A thin nylon hatch covers a drone's battery. It is held only at its front and rear, and its sponge gasket pushes each long side up with 9 N, spread over 185 mm. Design the stiffener that keeps each long side from bowing more than 0.4 mm.

Datum: the highest point of the hatch's underside above the stiffener's outer face, x to the tail. From there the underside falls away both ways on a 540 mm radius. Crosswise it is crowned on a 350 mm radius, so it lies 0.24 mm higher above the inner face. The hatch is 2.4 mm thick and, toward the rear, 94 mm wide. The sponge's long sides run from x −70 to x 114. A low wall on the hatch, from x −64 to x 82, locates the stiffener sideways. The battery's flat top lies 10 mm below the datum and must not be touched. Nor must the strap that holds the battery down: it crosses under the stiffener from x 8 to x 28, can shift 2 mm either way in its slots, and at the inner face its top is 7.1 mm below the datum.

The hatch warms by 30 K in the sun and grows more than a metal would. Two stiffeners per aircraft, 200 a year.

The stiffener must be deep where the bow is greatest, yet pass over a flat battery under a curved lid. I cut it from 2 mm stainless steel 304 sheet standing on edge. The laser gives it the 540 mm curve directly, so there is nothing to bend.

It is 146 mm long, to match the wall, and 6.5 mm deep. Toward the ends, where the hatch comes down, the underside is cut off straight and stays 0.6 mm above the battery. There the depth falls to 5.3 mm in front, where little bending is left, and to 2.8 mm behind, where over half of the greatest bending still is.

Taken as a beam of full depth over the whole 185 mm, it would bow 5 × 9 × 185³ / (384 × 193,000 × 45.8) = 0.08 mm. Summed in steps with its true depths, the strap's notch included, it gives 0.11 mm. It also stops 32 mm short of the sponge's rear end, and there the hatch bends alone. Each half of the hatch has about 140 mm⁴ at 1,700 MPa, which adds 9 / (4 × 185) × (185 × 32³ / 3 − 32⁴ / 4) / (1,700 × 140) = 0.09 mm. That makes 0.20 mm when cool. In the sun the nylon is about half as stiff, and the bow reaches 0.11 + 0.18 = 0.29 mm, within the 0.4 mm. The same stiffener in 7075-T6 aluminium, at 71,000 MPa, would be 9 g lighter, but bow 0.31 + 0.18 = 0.49 mm: 0.09 mm too much.

The underside has a notch for the strap, from x 3 to x 33. Without it, the lower inner edge would reach 0.4 mm into the strap at x 28, and chafe what holds the battery. The notch's top is level, with rounded corners, and lies 6.6 mm below the datum: that clears the strap by 0.5 mm, even when it has shifted to x 30. Since the underside falls away toward the rear, the notch is only 0.2 mm deep in front and 1.2 mm behind.

Its top edge lies 0.25 mm under the hatch at the outer face and 0.5 mm at the inner one, which leaves room for an elastic adhesive. The nylon outgrows the steel by about 0.4 mm over this length, and a rigid bond would warp the hatch. The stainless steel needs no coat against the weather.

The part in FreeCAD (millimetres):

```python
"""Hatch rib. Drawn flat: x runs to the tail, y up. The brief's datum lies at x -12, y 410.96."""

import FreeCAD as App
import Part
from FreeCAD import Vector

PLATE_T = 2  # stainless steel 304: in aluminium the hatch would bow too far
ROOF_Y = -12
ROOF_Z = 416
ROOF_R = 540
CROWN_R = 350
HATCH_T = 2.4
HATCH_RIB_X, HATCH_RIB_Y, HATCH_RIB_H, HATCH_RIB_FLOOR, RIB_BOND = 41, (-76, 70), 6.5, 401.6, 0.25  # an elastic bond line takes up the nylon's growth in the sun
STRAP_NOTCH_Y, STRAP_NOTCH_TOP, STRAP_NOTCH_R = (-9, 21), 404.4, 1  # 0.5 over the battery's strap, wherever that lies in its slots


def rectangle(x0, x1, y0, y1, r=0):
    plate = Part.makeBox(x1 - x0, y1 - y0, PLATE_T, Vector(x0, y0, 0))
    if r:
        plate = plate.makeFillet(r, [e for e in plate.Edges if e.BoundBox.ZLength > PLATE_T / 2])
    return plate


crest = ROOF_Z - HATCH_T - (HATCH_RIB_X + PLATE_T) ** 2 / 2 / CROWN_R - RIB_BOND
centre = Vector(ROOF_Y, crest - ROOF_R, 0)
rib = Part.makeCylinder(ROOF_R, PLATE_T, centre)
rib = rib.cut(Part.makeCylinder(ROOF_R - HATCH_RIB_H, PLATE_T, centre))
rib = rib.common(rectangle(*HATCH_RIB_Y, HATCH_RIB_FLOOR, ROOF_Z))
rib = rib.cut(rectangle(*STRAP_NOTCH_Y, HATCH_RIB_FLOOR, STRAP_NOTCH_TOP, STRAP_NOTCH_R))

result = rib
Part.show(result)
```
